Please design the pin that joins a hydraulic cylinder to the tine of a waste grab. Measure everything from the middle of the joint. The cylinder's spherical bearing has an inner ring of 50 mm bore, 50 mm wide, centred there. On each side a boss of the tine, also bored to 50 mm, runs from 25.5 to 66 mm. The pin goes in from one side by hand.

On that side a keeper bar, 8 mm thick and 30 mm wide, is bolted to the face at 66 mm; its near edge lies 19.25 mm from the pin's axis. It must stop the pin from turning and from sliding out.

The cylinder loads the joint with up to 111 kN, once a minute, in wet acidic waste. The bearing is greased through the pin from an M10 × 1 nipple on the keeper's side. We need 200 a year.

The load sits on the ring and is carried by the two bosses, so the pin bends between them. Taking half the load at 12.5 mm from the middle and the support at 45.75 mm gives 55.5 kN × 33 mm = 1.8 kN m, or about 150 MPa in a 50 mm pin. That suits 42CrMo4, with the shank induction-hardened and ground against wear.

It is ground to 49.93 mm, which slides into 50 mm bores by hand. The leading end tapers over 4 mm to find the far boss, and finishes flush with it. The other end stands 16 mm proud to make room for the keeper's slot. The slot is 8.5 mm wide for the 8 mm bar, and its floor lies 19 mm from the axis, so the bar has 0.25 mm of play. Its root corners have a 0.5 mm radius.

A 9 mm drilling from the nipple's thread meets a 4 mm cross hole at the middle of the joint, under the ring.

CAD program (CadQuery, mm):

```python
"""Rod pin."""

import math
import cadquery as cq

M10F = (10, 1)  # diameter, pitch
LEAD_IN = 1  # chamfer on bores, spigots and pin ends
WEB_OUT = 66
ROD_PIN = (50, 0.07, WEB_OUT, 0)  # bore that it fits and its play there, half the width that it spans, grease outlet
PIN_END, PIN_SLOT, SLOT_ROOT, PIN_NOSE, PIN_WAY = 16, 6, 0.5, 4, 4
KEEPER_T = 8
KEEPER_PLAY = 0.25

DOWN = (0, 0, -1)
LEFT = (-1, 0, 0)


def turned(rows):
    """Revolves a half section of (diameter, z) rows about Z."""
    half = cq.Workplane("XZ").polyline([(d / 2, z) for d, z in rows]).close()
    return half.revolve(360, (0, 0, 0), (0, 1, 0))


def drill(at, along, d, depth, thread=None, thread_depth=0):
    """A drill with its point at depth, and the thread's bore at its mouth."""
    point = depth - d / 2 / math.tan(math.radians(59))
    mouth = [(thread[0], -1), (thread[0], thread_depth), (d, thread_depth)] if thread else [(d, -1)]
    tool = turned([(0, -1), *mouth, (d, point), (0, depth)])
    place = cq.Location(cq.Plane(origin=at, xDir=(0, 1, 0), normal=along))
    return cq.Workplane(obj=tool.val().moved(place))


bore, play, half, cross = ROD_PIN
d, end = bore - play, half + PIN_END

part = turned([
    (0, end),
    (d - 2 * LEAD_IN, end),
    (d, end - LEAD_IN),
    (d, PIN_NOSE - half),
    (d - 3 * LEAD_IN, -half),
    (0, -half),
])

slot = (
    cq.Workplane("XY")
    .box(bore, 2 * bore, KEEPER_T + 2 * KEEPER_PLAY)
    .edges("|Y")
    .fillet(SLOT_ROOT)
    .translate((PIN_SLOT - bore, 0, half + KEEPER_T / 2))
)

# A tapped hole with its core drilling.
core = M10F[0] - M10F[1]
tapped = drill((0, 0, end), DOWN, core, end - cross + PIN_WAY + 1, M10F, 8)
outlet = drill((bore / 2, 0, cross), LEFT, PIN_WAY, bore / 2)

result = part.cut(slot).cut(tapped).cut(outlet)
```
